- Floor of a spraying quadcopter's centre body. It ties four arms together and carries legs, electronics and canopy. 500 a year.
- Datum: body centre, nose toward -y.
- Arms at 49° either side of the x axis. Each clamp has M4 bolts at radius 90 and 155 and 7 mm spigots, 1.7 long, at 122.5, all 25.5 either side of the arm's line.
- Leg sockets below, M4: x ±108.6 and ±124.6, y ±54 and ±90.
- M3 screws: canopy (±64, ±141.5), board (±49, ±22).
- Battery socket at (0, -52): rounded body 50 x 22, M3 at x ±31.
- M3 press nuts for the manifold at (0, ±20), each in a 4.2 hole.
- Cable grommet for a 25 hole at (0, 100); stick-on vent membrane, 52 across, at (0, -100).
- The canopy's gasket reaches x ±132.5, y ±146.5 and 173.5 along each arm.
- Each arm pulls outward with up to 3.5 kN in the plate's plane. Outdoors, sprayed and hosed.

The plate has to pass 3.5 kN from arm to arm in its own plane and give more than a dozen neighbours their places. Flat sheet does both, and a laser cuts the outline and openings in one go. The spigot and press-nut holes are drilled to size.

I choose 6061-T6, 2.28 mm thick, anodised against the spray. A strip 60 mm wide behind an arm sees 3500 / (60 × 2.28) = 26 MPa. The spigots decide more: two of them share the pull over 1.7 mm of depth, 1750 / (7 × 1.7) = 147 MPa of bearing pressure, which this alloy takes. Their holes have 0.1 mm of play.

The outline is an octagon, 266 × 294 mm, whose corners stand square to the arms. It runs 0.5 mm outside the gasket all round, so the foam is backed everywhere except at the rounded corners' tips.

Under the membrane I put seven 12 mm holes instead of one large one. They let less of a water jet reach it, and leave a 5.5 mm rim for its adhesive.

CAD program (build123d, mm):

```python
"""Lower plate."""

import math
from build123d import *

ARM_Z, ARM_ANGLE = 501, 49  # height of the arms, and their angle from the cross axis
CLEAR = {3: 3.4, 4: 4.5, 5: 5.5, 6: 6.6}  # clearance holes
CLAMP_H = 25
CLAMP_AT = (90, 155)
BOLT_Y = 25.5
SPIGOT = (7, 1.7)
DOWEL_PLAY = 0.1
LOWER_T = 2.28
DECK_Z = ARM_Z - CLAMP_H  # top of the lower plate
LOWER_PLAN = (133, 147, 174)
GROMMET_D = 25
GROMMET_Y = 100
FLUTE_X = 64
FLUTE_Y = 141.5
BOARD_HOLE = (49, 22)
INLET = (13, -52)
INLET_BODY = (50, 22, 16)
INLET_SCREW = 31
PORT_Y = -100
PORT_HOLE = 12
PORT_R = 14.5
MANIFOLD_SCREW = 20
SKID_X = 268
SKID_Z = 20
LEG_Y = 72
SPLAY = 18
LEG_TOP = (DECK_Z - LOWER_T - SKID_Z) / math.cos(math.radians(SPLAY))
SOCKET_SCREWS = ((-12, 4), 18)
ARMS = [("front right", -ARM_ANGLE, -1, (-135, 49)), ("rear right", ARM_ANGLE, 1, (-52, 126)),
        ("rear left", 180 - ARM_ANGLE, -1, (-121, 56)), ("front left", 180 + ARM_ANGLE, 1, (-47, 145))]
QUARTERS = [(1, -1), (1, 1), (-1, 1), (-1, -1)]
CUT = Mode.SUBTRACT


def sin(a):
    return math.sin(math.radians(a))


def cos(a):
    return math.cos(math.radians(a))


def point(place, *at):
    return (place * Pos(*at)).position


def octagon(half_width, half_length, corner):
    """The body's plan: its corners stand square to the arms."""
    x = (corner - half_length * sin(ARM_ANGLE)) / cos(ARM_ANGLE)
    y = (corner - half_width * cos(ARM_ANGLE)) / sin(ARM_ANGLE)
    right = [(x, -half_length), (half_width, -y), (half_width, y), (x, half_length)]
    return right + [(-u, -v) for u, v in right]


ARM_PLACES = [Pos(0, 0, ARM_Z) * Rot(0, 0, angle) for _, angle, _, _ in ARMS]


def on_arms(r, y):
    return [tuple(point(arm, r, y, 0))[:2] for arm in ARM_PLACES]


CLAMP_BOLTS = [p for r in CLAMP_AT for y in (-BOLT_Y, BOLT_Y) for p in on_arms(r, y)]
LEG_HEAD_X = SKID_X - LEG_TOP * sin(SPLAY)
SOCKET_HOLES = [(sx * (LEG_HEAD_X + x), sy * LEG_Y + y) for sx, sy in QUARTERS for x in SOCKET_SCREWS[0] for y in (-SOCKET_SCREWS[1], SOCKET_SCREWS[1])]
FLUTES = [(sx * FLUTE_X, sy * FLUTE_Y) for sx, sy in QUARTERS]
BOARD_HOLES = [(sx * BOARD_HOLE[0], sy * BOARD_HOLE[1]) for sx, sy in QUARTERS]
MANIFOLD_HOLES = [(0, -MANIFOLD_SCREW), (0, MANIFOLD_SCREW)]
INLET_HOLES = [(s * INLET_SCREW, INLET[1]) for s in (1, -1)]
SPIGOT_HOLES = [p for y in (-BOLT_Y, BOLT_Y) for p in on_arms(sum(CLAMP_AT) / 2, y)]
PORT_HOLES = [(0, PORT_Y), *((PORT_R * cos(a), PORT_Y + PORT_R * sin(a)) for a in range(0, 360, 60))]
CLINCH_HOLE = 4.2

with BuildPart() as plate:
    with BuildSketch() as plan:
        Polygon(*octagon(*LOWER_PLAN), align=None)
        fillet(plan.vertices(), 8)
        for places, d in ((CLAMP_BOLTS + SOCKET_HOLES, CLEAR[4]), (FLUTES + BOARD_HOLES + INLET_HOLES, CLEAR[3]), (MANIFOLD_HOLES, CLINCH_HOLE),
                          (SPIGOT_HOLES, SPIGOT[0] + DOWEL_PLAY), ([(0, GROMMET_Y)], GROMMET_D), (PORT_HOLES, PORT_HOLE)):
            with Locations(*places):
                Circle(d / 2, mode=CUT)
        with Locations((0, INLET[1])):
            SlotOverall(INLET_BODY[0] + 0.6, INLET_BODY[1] + 0.6, mode=CUT)
    extrude(amount=LOWER_T)

result = plate.part
```
